All cables of a welding robot arrive at the rear of its cast base, and this part carries their connectors over a window 196 mm wide and 92 high. The flat face round the window is 228 x 120 mm and has eight M4 threads, at 30 and 104 mm either side of centre and 52 above and below.

Seen from outside, from the window's centre (right, up): a power socket at (0, 0) needs an opening of 35 x 65 and four M4 screws on 32 x 83; a signal socket at (−60, 0) needs 24 x 74 and four M3 screws on 17.5 x 86. A gas fitting at (−86, 16) and an insulated 400 A terminal at (84, 20) have M8 studs with nuts behind. A cable cleat at (44, 32) has one M5 screw and takes the welding cable's pull. Spatter and dust are about. We need 1,500 a year.

The sockets and the cleat are screwed on from outside, so the part itself should hold their threads; loose nuts behind would be awkward. That decides material and thickness. In 4 mm mild steel an M4 screw finds more than five threads and the M5 cleat screw five.

The plate is 222 x 116 mm, which covers the window by 13 mm at the sides and 12 above and below, and stays inside the flat face. It is flat, so a laser cuts outline, openings and holes in one go, and only the tapping remains. The openings have 2 mm corners, the outline 5 mm.

Between the signal opening and the gas fitting's hole 9.7 mm of metal is left. The two stud holes are 8.5 mm. Paint protects the steel.

The part in CadQuery (millimetres):

```python
"""Connector plate."""

import cadquery as cq


def grid(us, vs):
    return [(u, v) for u in us for v in vs]


def corners(u, v):
    return grid((-u / 2, u / 2), (-v / 2, v / 2))


class Connector:
    """A rectangular connector and its place on the plate."""

    def __init__(self, place, cutout, holes, m):
        self.place = place
        self.cutout = cutout
        self.holes = holes
        self.m = m


CLEAR = {3: 3.4, 4: 4.5, 5: 5.5, 6: 6.6, 8: 9, 10: 11, 12: 13.5, 14: 15.5, 16: 18}  # ISO 273, medium; only the hole for M16 is wider, by 0.5
PANEL_SIZE = (222, 116)
PANEL_THICK = 4
SIGNAL_PLUG = Connector((-60, 0), (24, 74), corners(17.5, 86), 3)  # size 16A
POWER_PLUG = Connector((0, 0), (35, 65), corners(32, 83), 4)  # size 10B
GAS_INLET, WELD_TERMINAL, PANEL_PORT = (-86, 16), (84, 20), 8.5
CLEAT_BOLT = (44, 32)
CLEAT_BOLT_M = 5
PANEL_BOLTS = grid((-104, -30, 30, 104), (-52, 52))
PANEL_BOLTS_M = 4


def oblong(width, height, radius):
    return (
        cq.Workplane("XY")
        .box(width, height, PANEL_THICK, centered=(True, True, False))
        .edges("|Z")
        .fillet(radius)
    )


def drill(body, points, d):
    return body.faces(">Z").workplane(origin=(0, 0, 0)).pushPoints(points).hole(d)


plate = oblong(*PANEL_SIZE, 5)
for plug in (SIGNAL_PLUG, POWER_PLUG):
    x, y = plug.place
    plate = plate.cut(oblong(*plug.cutout, 2).translate((x, y, 0)))
    plate = drill(plate, [(x + u, y + v) for u, v in plug.holes], plug.m)

plate = drill(plate, PANEL_BOLTS, CLEAR[PANEL_BOLTS_M])
plate = drill(plate, [GAS_INLET, WELD_TERMINAL], PANEL_PORT)
plate = drill(plate, [CLEAT_BOLT], CLEAT_BOLT_M)

result = plate
```
